A magnet rotor that runs at 6000 rpm needs a place at each end for correcting its balance, and an end stop for its magnets.

- Shaft seat: 16.02 diameter, steel; 3 mm of its length is free for the ring.
- One face lies against the rotor core and the ends of its magnets, which stand between diameters of 23 and 28.6.
- The rotor passes through a stator bore of 30 at assembly.
- It must take at least 0.8 g mm of correction in any direction, as balancing putty of 2.5 g/cm³.
- It must not draw flux from the magnets, nor loosen on the shaft at 120 °C.
- 12,000 a year, two per motor.

Steel against the magnet ends would short part of their flux, so the ring is aluminium; 7075-T6 has the strength for a hard press fit.

The bore is 15.96, a nominal 0.06 under the shaft. Aluminium grows about 0.02 more than steel on this diameter over 100 K, so the ring still grips when hot. At 28 outside it covers most of each magnet's end and clears the stator bore by 1 all round.

Eight holes of 2.5 go right through on a 22 circle. Filled with putty, one holds 14.7 mm³, or 0.037 g, which is 0.4 g mm at that radius. Three neighbours together give about 0.98 g mm, above the 0.8 asked.

The ring is turned and parted from bar, faced on its back and drilled. Edges are broken by 0.3, so that it starts squarely on the shaft.

The model, in CadQuery:

```python
"""Balance ring."""

import cadquery as cq

CORE_BORE = 16
BALANCE_D, BALANCE_T, BALANCE_HOLES, BALANCE_HOLE, BALANCE_CIRCLE, BALANCE_EDGE = 28, 3, 8, 2.5, 22, 0.3
CORE_SEAT_D = CORE_BORE + 0.02
BALANCE_BORE = CORE_SEAT_D - 0.06  # aluminium grows more than the shaft


def tube(bore, outside, height):
    return cq.Workplane("XY").circle(outside / 2).circle(bore / 2).extrude(height)


ring = (
    tube(BALANCE_BORE, BALANCE_D, BALANCE_T)
    .edges("%CIRCLE")
    .chamfer(BALANCE_EDGE)
    .faces(">Z")
    .workplane(origin=(0, 0, 0))
    .polarArray(BALANCE_CIRCLE / 2, 0, 360, BALANCE_HOLES)
    .hole(BALANCE_HOLE)
)

result = ring
```
